The rear upper deck of a pupil-built robot car carries the cell holder and a rear wing, and ties the side rails to the rear wall.

Positions are from the car's centre, x forward, y left:
- Side rails, 5 thick, at y = ±44.5 under the deck: M3 at x = −70 and −90, tab 5 long at x = −80. Ahead of x = −62 the rails rise past the deck.
- Rear wall, 5 thick, at x = −107.5: M3 at y = ±33, tabs 5 wide at y = ±24.5.
- Wing struts, 5 thick, on top at y = ±52.5: M3 from below at x = −75 and −113, tab 10 long at x = −94.
- Cell holder, 40 by 76, centred at x = −83.5: M3 at (−74, −14) and (−93, 14).
- Wheels' inner faces at y = ±75.5.

A hand on the car's roof makes each rail press down with up to 25 N. Dry rooms; 2,000 a year.

Everything that meets this deck does so through a flat face, a screw or a tab, which suits a laser-cut plate of 3 mm acrylic.

The hardest load is the rail's 25 N if it all hangs from the farther screw, 37.5 mm ahead of the rear wall. On a strip 20 mm wide that gives 25 × 37.5 / 30 = 31 MPa, under half of the 70 or so at which acrylic breaks.

The plate is 140 wide, 5.5 mm clear of each wheel, and reaches from x = −57.5 to −121. Its front corners step back to x = −62.4, so the rails can rise past them with 0.4 mm to spare. The rear corners are cut back, yet leave 3.2 mm of web outside the rear strut screws.

Tab holes have 0.4 mm of play along the tab and 0.5 across the sheet. Screw holes are 3.4, which lets the rails, the wall and the struts find their places before anything is tightened.

The part in build123d (millimetres):

```python
"""Battery deck."""

import math
from build123d import *

SHEET = 3                         # plates that lie flat
UPRIGHT = 5                       # plates that stand and trap nuts
PLAY, SHEET_PLAY = 0.4, 0.5       # between cut edges; across a sheet, whose thickness strays more
TAB = 5
M3_HOLE = 3.4
BODY_X, BODY_Y = 121, 70
CORNER = [(BODY_X, 50), (116.5, 56), (116, 61), (110, 63), (104, BODY_Y)]   # the scalloped corner, turned to the rear by backward()
CORNER_BUMP_R = 5
TAIL = [(113, 0), (113, 27.5), (BODY_X, 35.5)]
RAIL_Y = 44.5
RAIL_IN, RAIL_OUT = RAIL_Y - UPRIGHT / 2, RAIL_Y + UPRIGHT / 2
RAIL_SCREW_X = (70, 90)
RAIL_TAB_X = sum(RAIL_SCREW_X) / 2
DECK_EDGE, DECK_STEP, DECK_FLARE = 57.5, 62, 76
GRILLE_X = (115, -107.5)
GRILLE_SCREW_Y, GRILLE_TAB_Y = 33, 24.5
STRUT_Y = 52.5
STRUT_SCREW_X = (-75, -113)
STRUT_TAB_X, STRUT_TAB = sum(STRUT_SCREW_X) / 2, 10                          # tab
CELL_PITCH = 19
HOLDER_X = -83.5
HOLDER_HOLES = [(-14, -CELL_PITCH / 2), (14, CELL_PITCH / 2)]
SIDES = (1, -1)


def both_sides(half):
    """A whole outline from its half on the +y side."""
    return half + [(x, -y) for x, y in reversed(half) if y]


def backward(points):
    return [(-x, y) for x, y in reversed(points)]


def round_corners(sketch, points, radius):
    fillet([v for v in sketch.vertices() if any(math.dist((abs(v.X), abs(v.Y)), (abs(x), abs(y))) < 0.01 for x, y in points)], radius)


def grille_seat(x):
    """Screw holes and tab holes for the wall (grille) at x."""
    with BuildSketch(mode=Mode.PRIVATE) as seat:
        with Locations(*[(x, s * GRILLE_SCREW_Y) for s in SIDES]):
            Circle(M3_HOLE / 2)
        with Locations(*[(x, s * GRILLE_TAB_Y) for s in SIDES]):
            Rectangle(UPRIGHT + SHEET_PLAY, TAB + PLAY)
    return seat.sketch


def rail_seat(end):
    """Screw holes and tab holes for both rails, at the front (1) or the rear (-1)."""
    with BuildSketch(mode=Mode.PRIVATE) as seat:
        with Locations(*[(end * x, s * RAIL_Y) for x in RAIL_SCREW_X for s in SIDES]):
            Circle(M3_HOLE / 2)
        with Locations(*[(end * RAIL_TAB_X, s * RAIL_Y) for s in SIDES]):
            Rectangle(TAB + PLAY, UPRIGHT + SHEET_PLAY)
    return seat.sketch


DECK_REAR = [(DECK_FLARE, BODY_Y), (DECK_STEP + PLAY, RAIL_OUT), (DECK_STEP + PLAY, RAIL_IN - PLAY), (DECK_EDGE, RAIL_IN - PLAY)]
HOLDER_SCREWS = [(HOLDER_X - y, x) for x, y in HOLDER_HOLES]

with BuildPart() as plate:
    with BuildSketch() as outline:
        Polygon(*both_sides(backward(TAIL + CORNER + DECK_REAR)), align=None)
        round_corners(outline, CORNER[2:3], CORNER_BUMP_R)
        add(grille_seat(GRILLE_X[1]), mode=Mode.SUBTRACT)
        add(rail_seat(-1), mode=Mode.SUBTRACT)
        with Locations(*HOLDER_SCREWS, *[(x, s * STRUT_Y) for x in STRUT_SCREW_X for s in SIDES]):
            Circle(M3_HOLE / 2, mode=Mode.SUBTRACT)
        with Locations(*[(STRUT_TAB_X, s * STRUT_Y) for s in SIDES]):
            Rectangle(STRUT_TAB + PLAY, UPRIGHT + SHEET_PLAY, mode=Mode.SUBTRACT)
    extrude(amount=SHEET)

result = plate.part
```
